This part permanently closes the top of a drone's battery case, which must meet UL 94 V-0; 100,000 are needed a year. The case's rim is 42.2 x 88 mm outside with 1 mm walls, and its corners have radii of 2 mm in front and 3.5 mm behind; measured from the rim and the front, three cells 39 mm wide lie 1.5 mm below it from 10 to 86 mm back and may swell up to it, and a circuit board stands from 6.6 to 7.4 mm back, its top 1.8 mm below the rim. Two fixed rails, 16 mm either side of the centreline and 1.2 mm above the rim, hold the 198 g pack down in the aircraft, so they press on this part with about 6 N in a 3 g jolt.

With 1.2 mm between rim and rails, a flat plate of 1 mm fits and leaves 0.2 mm for sliding. It is moulded in flame-retardant PC-ABS, so that it can be welded to a case of the same plastic all round the rim. Its edges lean in 8 degrees toward the top.

Ribs 1.2 mm deep locate it for welding, with 0.05 mm to the case's walls. They are 1 mm thick, the rear one 0.6 mm. One of 30 mm stands at each end. The two that locate it sideways are only 4 mm long and stand from 2.4 to 6.4 mm behind the front, ahead of the board and the cells. Farther back, a side rib would hang over the cells' edges and press on them as they swell. The rest of the underside is flat, so the cells keep their full 1.5 mm there. The rear rib is thinner so that they keep it at their rear ends too: 1 mm thick, it would start 85.95 mm back, 0.05 mm over the cells, and reach down to 0.3 mm above them. At 0.6 mm it starts 86.35 mm back, which leaves 0.35 mm between it and the cells' ends.

CAD program (CadQuery, mm):

```python
"""Battery lid, drawn where it sits in the aircraft: the case's front is at y = -10, its rim at z = 72.3, and y runs back."""

import cadquery as cq

PACK_HALF, PACK_Y, PACK_TOP, PACK_WALL = 21.1, (-10, 78), 73.3, 1

rim = PACK_TOP - PACK_WALL


def rib(width, length, r, u, v):
    """A rib hanging 1.2 below the rim, narrowing by 2 degrees."""
    plan = cq.Sketch().rect(width, length)
    if r:
        plan = plan.vertices().fillet(r).reset()
    return cq.Workplane("XY", origin=(u, v, rim)).placeSketch(plan).extrude(-1.2, taper=2)


pack_plan = (
    cq.Sketch()
    .rect(2 * PACK_HALF, PACK_Y[1] - PACK_Y[0])
    .vertices("<Y")
    .fillet(2)
    .reset()
    .vertices(">Y")
    .fillet(3.5)
    .reset()
)

lid = (
    cq.Workplane("XY", origin=(0, (PACK_Y[0] + PACK_Y[1]) / 2, rim))
    .placeSketch(pack_plan)
    .extrude(PACK_TOP - rim, taper=8)
)

for y, thick, r in ((PACK_Y[0] + PACK_WALL + 0.55, 1, 0.3), (PACK_Y[1] - PACK_WALL - 0.35, 0.6, 0)):  # the rear rib is thinner, to stand clear of the cells' ends
    lid = lid.union(rib(30, thick, r, 0, y))

side = rib(1, 4, 0.3, PACK_HALF - PACK_WALL - 0.55, PACK_Y[0] + 4.4)
lid = lid.union(side).union(side.mirror("YZ"))

result = lid
```
